Between a robot's battery and its motor driver, the control electronics need a floor of their own. Positions are from the robot's middle, x from battery to driver.
- Two brackets below have M4 threads at x = -49 and 9, y = -17 and 41.
- A circuit board stands above on M3 standoffs at x = -64 and 24, y = -53 and 39. They are screwed on from below.
- A small fuse holder sits on top, with its M4 screw at (12, -56).
- The main fuse stands on the robot's floor further down, at x = -52 to -20, y = -75 to -63. It must be replaceable from above.
- The battery's tray ends at x = -80, and motor cables rise from x = 32.
- When the body shell is lowered over everything, its tabs pass at y = ±81.
- The boards weigh under 0.2 kg. 300 a year, indoors.

Room and access shape this plate far more than its load does. It reaches from x = -70 to 30, which leaves 10 mm to the battery tray and 2 mm to the motor cables. It ends at y = ±78, so the shell's tabs pass with 3 mm to spare.

The main fuse lies under one corner, so I cut that corner away: 58 x 18 mm, which clears the fuse holder by 3 mm across and 8 mm at its inner end. Fingers or a fuse puller then reach straight down. The nearest standoff hole keeps 5 mm of metal to the notch.

With such light boards, 2 mm aluminium 5052 is stiff enough for the part that overhangs the brackets. It stays flat, so laser cutting makes all of it, holes included: five of 4.5 mm for M4 and four of 3.4 mm for M3. Tumbling takes off the edges that could cut a cable.

The part in OpenSCAD (millimetres):

```openscad
// Board deck. The floor between battery and driver, about the robot's middle.

$fn = 96;

BRANCH_FUSE_X = 12;
FUSE_Y = -69;
FUSE_EAR = 13;
DECK_HOLES_X = 58;
DECK_L = 156;
DECK_T = 2;
CARRIER_AT = [-20, -7];
CARRIER_HOLES = [88, 92];
BOARD_DECK_W = 100;
BOARD_DECK_NOTCH = [58, 18];  // the notch leaves the main fuse free
BOARD_BRACKETS_Y = 12;  // behind the left motor's leads
BOARD_BRACKETS_SPAN = 58;
CLEAR_3 = 3.4;
CLEAR_4 = 4.5;
CORNER_R = 3;
eps = 0.01;

function grid(dx, dy, x = 0, y = 0) =
    [for (i = [-1, 1], j = [-1, 1]) [x + i * dx / 2, y + j * dy / 2]];

BOARD_DECK_SCREWS = grid(DECK_HOLES_X, BOARD_BRACKETS_SPAN, CARRIER_AT[0], BOARD_BRACKETS_Y);
BRANCH_FUSE_SCREW = [BRANCH_FUSE_X, FUSE_Y + FUSE_EAR];
CARRIER_POSTS = grid(CARRIER_HOLES[0], CARRIER_HOLES[1], CARRIER_AT[0], CARRIER_AT[1]);

module round_corners(r) {
    offset(r = r) offset(delta = -r)
        offset(r = -r) offset(delta = r)
            children();
}

module outline() {
    round_corners(CORNER_R)
        translate([CARRIER_AT[0], 0])
            difference() {
                square([BOARD_DECK_W, DECK_L], center = true);
                translate([-BOARD_DECK_W / 2 - eps, -DECK_L / 2 - eps])
                    square(BOARD_DECK_NOTCH + [eps, eps]);
            }
}

module holes(d, places) {
    for (p = places)
        translate([p[0], p[1], -eps])
            cylinder(d = d, h = DECK_T + 2 * eps);
}

module deck() {
    difference() {
        linear_extrude(DECK_T) outline();
        holes(CLEAR_4, concat(BOARD_DECK_SCREWS, [BRANCH_FUSE_SCREW]));
        holes(CLEAR_3, CARRIER_POSTS);
    }
}

deck();
```
